- Pushes water through a cross tunnel to turn a small underwater robot, equally well both ways.
- Datum: tunnel middle z 0, z toward the motor; tunnel bore 36 mm.
- Fixed motor pod: 19.5 mm body ends at z −6; 11 mm collar to −10; 10.4 mm can to −16.5; 3 mm pin beyond, with a clip at −22.5.
- Bonded into the part: front bush, 16 mm outside, z −6.7 to −10.3; magnet ring 16/12 mm, z −10.3 to −14.3; tail bush 4.5 mm outside, its 7.5 mm flange seated at z −21.
- 5,000 rpm; 4.6 mN m at the hub, of which bushes and can take 0.4. Thrust wanted: 0.8 N.
- Salt water with silt; 30 a year.

The thrust must be the same both ways, so the three blades have a symmetric section with equal blunt edges of 0.9 mm. Twisted blades round a stepped hub suit powder printing in PA12, which needs no tool and does not rust.

At 34 mm the blades clear the tunnel by 1 mm. The pitch is 13 mm, which at 5,000 rpm advances 1.08 m/s. I estimate 0.85 N for 4.2 mN m, to be tested.

The hub starts at the pod's own 19.5 mm, 0.7 mm off its shoulder, and tapers to 8 mm at the tail. Magnet ring and front bush share one 16.4 mm pocket, which leaves 0.2 mm a side for glue and a 1.55 mm wall. They are bonded on a mandrel, so the mandrel sets the running axis and not the print. Behind the magnets the bore narrows to 12 mm, which gives the ring a shoulder.

CAD program (FreeCAD, mm):

```python
"""Bow propeller. Magnet ring and bushes are bonded in on a mandrel, which lines them up."""

import math
import FreeCAD as App
import Part
from FreeCAD import Vector

GLUE_GAP = 0.2  # a side, in printed seats
BLADE_EDGE = 0.9
POD_D = 19.5
POD_SHOULDER = -6
POD_CAN_END = -16.5
POD_MAGNET_Y = -14.3
POD_OUTER = (12, 16)
BOW_PROP_D, BOW_PROP_PITCH, BOW_PROP_Y, BOW_HUB_END = 34, 13, -10.8, -21  # 0.85 N for 4.2 mN m at 5000 rpm; bushes and can take 0.4 more
BOW_PROP_CHORDS = ((6, 12), (12, 15), (17.5, 14))
ORIGIN, X_AXIS, Z_AXIS = Vector(0, 0, 0), Vector(1, 0, 0), Vector(0, 0, 1)


def rod(d, start, end):
    """A cylinder along z."""
    return Part.makeCylinder(d / 2, end - start, Vector(0, 0, start))


def blades(count, chords, pitch, hand, thick, across, z):
    """Twisted blades of constant pitch, trimmed to the propeller's diameter."""
    sections = []
    for r, chord in chords:
        twist, half = hand * math.degrees(math.atan(pitch / (2 * math.pi * r))), thick * (1 - 0.3 * r / chords[-1][0]) / 2
        edges = []
        for s in (1, -1):  # two arcs between blunt edges
            start = Vector(r, s * chord / 2, s * BLADE_EDGE / 2)
            end = Vector(r, -s * chord / 2, s * BLADE_EDGE / 2)
            edges.append(Part.Arc(start, Vector(r, 0, s * half), end).toShape())
            edges.append(Part.LineSegment(end, Vector(r, -s * chord / 2, -s * BLADE_EDGE / 2)).toShape())
        sections.append(Part.Wire(edges).rotated(ORIGIN, X_AXIS, twist))
    blade = Part.makeLoft(sections, True, False, False, 8)
    # half a turn keeps the cylinder's seam off the blade tip
    blade = blade.common(rod(across, -20, 20).rotated(ORIGIN, Z_AXIS, 180))
    blade.translate(Vector(0, 0, z))
    return [blade.rotated(ORIGIN, Z_AXIS, i * 360 / count) for i in range(count)]


front = POD_SHOULDER - 0.7
outline = Part.makePolygon([
    Vector(4, 0, BOW_HUB_END),
    Vector(0, 0, BOW_HUB_END),
    Vector(0, 0, front),
    Vector(POD_D / 2, 0, front),
    Vector(POD_D / 2, 0, POD_MAGNET_Y),
])

# the tail's arc leaves the pod's side tangentially
dx, dz = POD_D / 2 - 4, POD_MAGNET_Y - BOW_HUB_END
radius = (dx**2 + dz**2) / (2 * dx)
half_angle = math.atan2(dx, dz)
tail = Part.Arc(
    Vector(POD_D / 2, 0, POD_MAGNET_Y),
    Vector(POD_D / 2 - radius * (1 - math.cos(half_angle)), 0, POD_MAGNET_Y - radius * math.sin(half_angle)),
    Vector(4, 0, BOW_HUB_END),
).toShape()

hub = Part.Face(Part.Wire(outline.Edges + [tail])).revolve(ORIGIN, Z_AXIS, 360)
propeller = hub.multiFuse(blades(3, BOW_PROP_CHORDS, BOW_PROP_PITCH, 1, 2.2, BOW_PROP_D, BOW_PROP_Y)).removeSplitter()
propeller = propeller.cut(rod(POD_OUTER[1] + 2 * GLUE_GAP, POD_MAGNET_Y, POD_SHOULDER))
propeller = propeller.cut(rod(POD_OUTER[0], POD_CAN_END - 0.6, POD_MAGNET_Y))
propeller = propeller.cut(rod(4.8, BOW_HUB_END, POD_CAN_END))

result = propeller
Part.show(result)
```
